An exoskeleton moves its wearer's legs through padded cuffs. This part sits behind each cuff and ties the cuff's strap to a rigid arm.
- Arm: 25 or 30 mm wide and 9 mm thick, running across behind the limb, with a row of M4 threads at 10 mm pitch along its middle. The cuff's sideways position is set by choosing threads.
- Strap: 50 mm wide and 1.5 mm thick. It runs round the limb and is woven through this part at both sides, so that it can be drawn out without tools.
- Cuff: nearly flat at the back for 10 mm, then curving forward at 50 to 60 mm radius.
- Load: 800 N straight away from the arm, half at each side.
- It lies close to skin and clothing, and the strap must not chafe.
- One part serves thighs and calves, 160 a year.

I need a flat for the arm and two wings that lean towards the limb. The plate is 4 mm sheet, 62 mm high. Its 30 mm flat takes three countersunk M4 screws at 10 mm pitch, and each wing turns forward by 22 degrees.

A 52 x 4 mm slot in each wing leaves an 8 mm bar for the strap. Each bar takes 400 N. At the outer screws that gives 400 x 31 / 147 mm3 = 84 MPa, but the narrow webs at the slots' ends see far more, by my estimate about 330 MPa, still to be tested. 6061 yields at about 240, so the plate is 7075, at about 470.

7075 cracks in tight bends. At 40 mm inside radius the outer skin stretches by 4 / 84 = 4.8%, under the 7% it bears. The slots start 3 mm from the bends and would distort, so they are milled after bending. Tumbling rounds the edges for the strap.

CAD program (build123d, mm):

```python
"""Cuff plate."""

import math
from build123d import *

CUT = Mode.SUBTRACT
DOWN = (Align.CENTER, Align.CENTER, Align.MAX)
CLEAR = {3: 3.4, 4: 4.5, 5: 5.5, 6: 6.6}
PLATE_BEND = 40  # inner radius of both bends, wide enough to bend 7075-T6 cold
PLATE_T, PLATE_H, PLATE_FLAT, PLATE_WING, PLATE_ANGLE = 4, 62, 30, 15, 22
PLATE_SCREWS = (-10, 0, 10)


def drilled(places, d, depth):
    with Locations(*places):
        Cylinder(d / 2, depth, align=DOWN, mode=CUT)


def countersunk(places, m, depth):
    """For ISO 10642 heads."""
    drilled(places, CLEAR[m], depth)
    with Locations(*places):
        Cone(m / 2, 1.12 * m, 0.62 * m, align=DOWN, mode=CUT)


def stations(path, t):
    """The frames at which each straight of a bent strip starts, on its middle line, and the one at its end."""
    here, frames = Location(), []
    for straight, *bend in path:
        frames.append(here)
        here = here * Pos(straight, 0)
        if bend:
            r = math.copysign(bend[1] + t / 2, bend[0])
            here = here * Pos(0, r) * Rot(0, 0, bend[0]) * Pos(0, -r)
    return frames + [here]


def strip(path, t, width):
    """Sheet or webbing bent along a path that starts along +x; its width lies along z."""
    frames, point = stations(path, t), lambda frame, x, y: (frame * Pos(x, y)).position
    with BuildSketch() as section:
        with BuildLine():
            for y in (-t / 2, t / 2):
                for (straight, *bend), here, after in zip(path, frames, frames[1:]):
                    Line(point(here, 0, y), point(here, straight, y))
                    if bend:
                        r = math.copysign(bend[1] + t / 2, bend[0])
                        ThreePointArc(point(here, straight, y), point(here * Pos(straight, r) * Rot(0, 0, bend[0] / 2), 0, y - r), point(after, 0, y))
            for end in (frames[0], frames[-1]):
                Line(point(end, 0, -t / 2), point(end, 0, t / 2))
        make_face()
    extrude(section.sketch, width / 2, both=True)


def on_strip(frame, t, points, way):
    """Spots on the left (1) or right (-1) face of a strip's straight, as (along, across)."""
    return [frame * Location((along, way * t / 2, across), (-90 * way, 0, 0)) for along, across in points]


PLATE_PATH = [(PLATE_WING, PLATE_ANGLE, PLATE_BEND), (PLATE_FLAT, PLATE_ANGLE, PLATE_BEND), (PLATE_WING,)]
PLATE = stations(PLATE_PATH, PLATE_T)
PLATE_MIDDLE = PLATE[1] * Pos(PLATE_FLAT / 2, 0)
PLATE_HOLES = on_strip(PLATE_MIDDLE, PLATE_T, [(x, 0) for x in PLATE_SCREWS], 1)
PLATE_SLOT = (52, 4)
PLATE_SLOT_IN = 10
PLATE_CORNER = 4

with BuildPart() as plate:
    strip(PLATE_PATH, PLATE_T, PLATE_H)
    fillet([e for e in plate.edges() if abs(e.length - PLATE_T) < 0.01], PLATE_CORNER)
    for wing in on_strip(PLATE[0], PLATE_T, [(PLATE_SLOT_IN, 0)], 1) + on_strip(PLATE[-1], PLATE_T, [(-PLATE_SLOT_IN, 0)], 1):
        with BuildSketch(Plane(wing)):
            SlotOverall(*PLATE_SLOT, rotation=90)
        extrude(amount=-PLATE_T, mode=CUT)
    countersunk(PLATE_HOLES, 4, PLATE_T)

result = plate.part
```
